- Outlet of an underwater scooter's duct, and the foot on which the scooter stands. Datum: the floor, z 0, and the axis.
- Above: a sleeve with its end at z 26, Ø68.6 outside. Its mouth is plain, Ø66.3 and 2.7 deep; from there female M66 × 1.5 runs to 9 deep. Inside it a liner of bore Ø61.9 ends at z 35.5.
- Propeller: Ø60, four blades above z 51, hub Ø15; its screw head reaches down to z 40.6. It turns anticlockwise seen from above and leaves swirl in the water.
- The jet must give 64 N standing still.
- The swirl must not unscrew the part.
- A 10 mm finger must not reach the blades from below.
- The scooter weighs 1.5 kg, its centre of gravity is 200 mm up, and it must stand on a 5° slope.
- Sea water and sand; unscrewed by hand. 20,000 a year.

The jet sets the bore. It narrows from 61.9 mm to 49.6 mm, which leaves about 17.6 cm² beside the ring in the mouth: √(64 / (1,025 × 0.00176)) = 6 m/s for 64 N.

Seven vanes take out the swirl, whose push turns the right-hand thread tighter. Seven against four blades means that only one blade meets a vane at a time. A fairing of 8 mm radius continues the hub, and a ring at 16.5 mm radius splits the outlet so that no slot is wider than 8 mm.

Six thin fins form the feet. They reach 30 mm out, so the flats between them lie 26 mm out, and atan(26 / 200) gives 7° before it tips. They hold the rim 1.5 mm off the floor.

PBT with glass hardly swells in water, which suits a thread. Bore and vanes widen and thin upward, so one core draws out of them. The moulding shrinks slightly oval, and the thread is chased afterwards, 0.2 mm under size on every diameter, so that sand, salt and the sleeve's anodising don't bind it.

The model, in CadQuery:

```python
"""Nozzle. Narrows the jet. Its fixed vanes take out the swirl, and it stands on six fins."""

import cadquery as cq

Z_SLEEVE = 26
DUCT_R = 35
NOZZLE_THREAD = 66
DUCT_THREAD_L = 9
LINER_END_R = 30.95
SLEEVE_END_R = 34.3
EXIT_Z, EXIT_R, EXIT_OUTER_R = 1.5, 24.8, 27
FEET = 6
FOOT_R = 30.2
FOOT_T = 1.8
FOOT_H = 20
FOOT_ROUND = 0.5
VANES, VANE_TOP, VANE_T = 7, 30, 1.2
FAIRING_TOP, FAIRING_END, FAIRING_R = 39, 12, 8
VANE_RING_R = 16.5  # leaves no slot wider than 8 mm for a finger


def outline(points):
    """A closed outline. A point's third number is the radius of the arc that leads to it, clockwise if positive."""
    wire = cq.Workplane("XZ").moveTo(*points[0])
    for x, z, *radius in points[1:]:
        wire = wire.radiusArc((x, z), radius[0]) if radius else wire.lineTo(x, z)
    return wire.close()


def turned(points):
    """The outline revolved about the nozzle's axis."""
    return outline(points).revolve(360, (0, 0, 0), (0, 1, 0))


def fin(sections, ruled=False):
    """A radial fin, lofted through sections of height, inner radius, outer radius and half thickness."""
    wires = [cq.Wire.makePolygon([cq.Vector(r0, -t, z), cq.Vector(r1, -t, z), cq.Vector(r1, t, z), cq.Vector(r0, t, z)], close=True)
             for z, r0, r1, t in sections]
    return cq.Workplane(obj=cq.Solid.makeLoft(wires, ruled))


VANE_EDGE = ((FAIRING_R + 0.5, FAIRING_END), (EXIT_R, EXIT_Z + 1))


def vane_edge(r):
    """The height of the vanes' trailing edge."""
    (r0, z0), (r1, z1) = VANE_EDGE
    return z0 + (z1 - z0) * (r - r0) / (r1 - r0)


def stator_vanes():
    """Vanes, the fairing behind the propeller's hub, and the ring between them."""
    vane = fin([(z, FAIRING_R - 1, DUCT_R, t)
                for z, t in ((0, VANE_T / 2 + 0.3), (VANE_TOP - 3, VANE_T / 2), (VANE_TOP, 0.4))], ruled=True)
    vanes = turned([(0, FAIRING_TOP), (FAIRING_R - 2, FAIRING_TOP), (FAIRING_R - 0.3, FAIRING_TOP - 1.7, 1.7),
                    (FAIRING_R, FAIRING_END - 1), (FAIRING_R - 1.8, FAIRING_END - 1),
                    (FAIRING_R - 2.1, FAIRING_TOP - 1.8), (0, FAIRING_TOP - 1.8)])
    for i in range(VANES):
        vanes = vanes.union(vane.rotate((0, 0, 0), (0, 0, 1), 10 + i * 360 / VANES))
    vanes = vanes.intersect(
        turned([(0, FAIRING_END), *VANE_EDGE, (EXIT_R + 1.2, EXIT_Z + 1), (LINER_END_R - 0.6, 12), (LINER_END_R + 1, Z_SLEEVE),
                (LINER_END_R + 1, FAIRING_TOP + 1), (0, FAIRING_TOP + 1)]))
    # the ring runs on to the exit, and is thickest where the vanes end
    inner, outer = ([(r - way * 0.15, EXIT_Z + 1), (r, vane_edge(r)), (r - way * 0.2, FAIRING_END + 1)]
                    for way in (-1, 1) for r in [VANE_RING_R + way * 0.85])
    return vanes.union(turned(outer + inner[::-1]))


top = Z_SLEEVE + DUCT_THREAD_L
foot = (
    fin([(0, EXIT_R + 1, FOOT_R, FOOT_T / 2), (FOOT_H, EXIT_R + 1, FOOT_R + 3, FOOT_T / 2 + 0.25)])
    .edges().filter(lambda e: e.Center().x > EXIT_R + 2 and e.Center().z < FOOT_H - 1)
    .fillet(FOOT_ROUND)
    .cut(outline([(EXIT_R, EXIT_Z + 0.4), (EXIT_R + 1.4, EXIT_Z + 0.4), (LINER_END_R - 0.6, 12), (LINER_END_R + 1, FOOT_H), (EXIT_R, FOOT_H)])
         .extrude(FOOT_T, both=True))
)
nozzle = turned([(EXIT_R + 0.4, EXIT_Z), (EXIT_OUTER_R, EXIT_Z), (SLEEVE_END_R - 0.03, Z_SLEEVE - 1.2, -52), (SLEEVE_END_R, Z_SLEEVE),
                 (NOZZLE_THREAD / 2 + 0.04, Z_SLEEVE), (NOZZLE_THREAD / 2 - 0.05, top - 1),
                 (NOZZLE_THREAD / 2 - 1, top), (LINER_END_R + 0.05, top), (LINER_END_R - 0.05, Z_SLEEVE), (EXIT_R, EXIT_Z + 1, 48)])
nozzle = nozzle.union(stator_vanes())
for i in range(FEET):
    nozzle = nozzle.union(foot.rotate((0, 0, 0), (0, 0, 1), i * 360 / FEET))

result = nozzle
```
